A split aluminium ring locks a meter on to its socket, and it needs a latch that snaps shut without a tool and takes a wire seal.

Datum: the middle of the split, on the ring's outside, radius 92.5. The ring is 0.8 thick, with about 13.4 of flat width inside, and its ends stand 6.4 apart when closed. The meter's rim, radius 88.25, lies behind the latch and leaves 3.45 between itself and the ring's inside. One end has two 2.1 mm rivet holes, 15 and 19 degrees from the datum. The other has a window, 11 wide and 15 long, whose near edge is 15.9 along the tangent.

The closed ring pulls on the latch with up to 75 N. With the seal removed, a thumb must be able to release it; with the seal wire in, up to 1.2 mm thick, it must not release. Outdoors, 50,000 a year.

The latch must flex, resist rust and stay thin inside the ring, so it is half-hard stainless strip, 0.5 mm thick, stamped and formed.

It follows the ring's inside from the two rivets, across the split, to a barb that narrows from 13 to 8 mm to pass through the 11 mm window. A 13 mm ramp guides the barb under the other end as the ring is squeezed. It then springs out and stands about 2 mm proud.

The hook leans back 20 degrees over the window's edge, so a pull draws it tighter rather than pushing it in. In direct tension, 75 N on 8 x 0.5 mm is only 19 MPa; bending at the hook is higher and is to be tested.

A thumb presses the wedge in to release it. A 1.6 mm hole in the ramp takes the seal wire, which lies under the wedge and blocks that movement.

CAD program (build123d, mm):

```python
"""Ring tongue. Bridges the split. As the ring is squeezed shut, its barb slides under the other end and snaps out through the window.
A thumb presses it in again, unless a seal wire lies under it and through its hole.
The origin is the ring's centre and z its axis; the datum, at the middle of the split, is at x = 92.5. The rivets lie toward -y, the window toward +y."""

from math import cos, radians
from build123d import *

RING_R = 92.5
RING_CORNER = 2.8
RING_T = 0.8
HOOK_AT, BARB = 10.5, [(2.3, -20), (1.7, 65), (13, 107)]  # hook, flank and ramp: length, and angle from the radius
TONGUE_W, TONGUE_T, TONGUE_FROM, TONGUE_FLAT = 13, 0.5, -22, 1
BARB_W, BARB_FROM, SEAL_D, SEAL_AT = 8, 8, 1.6, 3
RIVETS = (-19, -15)
RIVET_HOLE = 2.1


def strip(points, radii, thickness):
    """Section of a bent strip, from the corners of its middle line and its inside radii."""
    with BuildSketch() as section:
        with BuildLine():
            FilletPolyline(points, radius=[r + thickness / 2 for r in radii])
        trace(line_width=thickness)
    return section.sketch


def ring_plane(angle):
    """The plane that touches the ring's outside at this angle."""
    return Plane(Rot(0, 0, angle) * Pos(RING_R, 0) * Plane.YZ.location)


def polar(r, angle):
    return Vector(r, 0).rotate(Axis.Z, angle)


def tangent(r, touch, angle):
    """The point at this angle on the line that touches a circle of radius r at the angle touch."""
    return polar(r / cos(radians(angle - touch)), angle)


def tongue_line():
    """Middle line and inside radii: an arc inside the ring between two short flats, then the barb, whose hook leans back over the window's edge."""
    r, start, end = RING_R - RING_T - TONGUE_T / 2, TONGUE_FROM + TONGUE_FLAT, HOOK_AT - TONGUE_FLAT
    line = [tangent(r, start, TONGUE_FROM), tangent(r, start, (start + end) / 2), tangent(r, end, HOOK_AT)]
    for length, angle in BARB:
        line.append(line[-1] + polar(length, HOOK_AT + angle))
    return line, [r - TONGUE_T / 2, *[TONGUE_T] * len(BARB)]


line, radii = tongue_line()
ramp = HOOK_AT + BARB[-1][1]
with BuildPart() as tongue:
    with BuildSketch():
        add(strip(line, radii, TONGUE_T))
    extrude(amount=TONGUE_W / 2, both=True)
    with Locations(ring_plane(BARB_FROM)), GridLocations(0, BARB_W + TONGUE_W, 1, 2):  # it narrows to the barb
        Box(RING_R, TONGUE_W, RING_R, align=(Align.MIN, Align.CENTER, Align.CENTER), mode=Mode.SUBTRACT)
    with Locations(*map(ring_plane, RIVETS)):
        Hole(RIVET_HOLE / 2, RING_CORNER)
    with Locations(Plane(line[-2] + polar(SEAL_AT, ramp), z_dir=polar(1, ramp - 90))):
        Hole(SEAL_D / 2, TONGUE_T)

result = tongue.part
```
